- Floor of a cart's deck, carrying 50 kg spread over its middle.
- Datum: deck centre, x along the cart.
- It lies in a welded aluminium frame whose upright walls have inner faces at x ±276 and y ±196 mm. The ledge reaches in to x ±250 and y ±170, and a cross member supports x -15 to 15.
- The frame comes undrilled, and its welds may have pulled it slightly.
- M5 screws with 15 mm washers pass down into the legs at x ±265, y ±78 and ±98. The deck must be able to shift 1.5 mm each way on them.
- A power station stands on 14 mm feet at x -245 and -125, y -165 and -9.
- It is left out in rain, and water must not stand in the tray. Ten needed yearly.

With the cross member in place, the largest free panel is 340 x 235 mm. Half the load on it, 245 N, bends a 2 mm sheet to about 20 MPa and lets it sag a little over 1 mm, so 2 mm of 5052-H32 is enough. This alloy also stands up to weather, and it is anodised.

The sheet is laser cut to 546 x 386 mm, which leaves 3 mm to the frame's walls for weld distortion. All its holes come in the same cut, so it serves as the drill template: seventeen 4.1 mm rivet holes are drilled through it into the finished frame and match wherever the welds have pulled.

The eight leg holes are 8 mm and are drilled on through the frame's ledge at that size, giving an M5 screw 1.5 mm each way. A 10 mm drain near each corner, at x ±225 and y ±163, falls inside the ledge and clears the nearest foot by 8 mm.

The model, in CadQuery:

```python
"""Deck floor."""

import cadquery as cq

SIDES = (-1, 1)
DECK_L = 560
DECK_W = 400
ANGLE = 30
FLOOR_T, FLOOR_INSET = 2, 7
FLOOR_DRAIN, FLOOR_DRAIN_X, FLOOR_DRAIN_Y = 10, 225, 163  # near each corner, clear of the frame and of the power station's feet
RIVET_HOLE, RIVET_INSET = 4.1, 17  # the welded frame is drilled through its own floor's holes
SIDE_RIVETS, END_RIVETS, CROSS_RIVETS = (-215, -120, 60, 215), (-140, 0, 140), (-100, 0, 100)
TUBE_H = 25
TUBE_WALL = 2
FRAME_Y = 88
LEG_X = 264.5
PLUG_T = 20
PLUG_PITCH = 20
PLUG_X = LEG_X + TUBE_H / 2 - TUBE_WALL - PLUG_T / 2  # middle of the plug in each leg's top, which takes the M5 screws and bears on the leg's outer wall
PLUG_HOLE = 8
PLUG_SCREW_YS = [a * FRAME_Y + b * PLUG_PITCH / 2 for a in SIDES for b in SIDES]
RIVETS = [(x, s * (DECK_W / 2 - RIVET_INSET)) for x in SIDE_RIVETS for s in SIDES] + [(s * (DECK_L / 2 - RIVET_INSET), y) for y in END_RIVETS for s in SIDES] + [(ANGLE / 2 - RIVET_INSET, y) for y in CROSS_RIVETS]

result = (
    cq.Workplane("XY")
    .box(DECK_L - 2 * FLOOR_INSET, DECK_W - 2 * FLOOR_INSET, FLOOR_T, centered=(True, True, False))
    .edges("|Z")
    .fillet(10)
    .faces(">Z")
    .workplane(origin=(0, 0, 0))
    .pushPoints(RIVETS)
    .hole(RIVET_HOLE)
    .pushPoints([(s * PLUG_X, y) for s in SIDES for y in PLUG_SCREW_YS])
    .hole(PLUG_HOLE)
    .rarray(2 * FLOOR_DRAIN_X, 2 * FLOOR_DRAIN_Y, 2, 2)
    .hole(FLOOR_DRAIN)
)
```
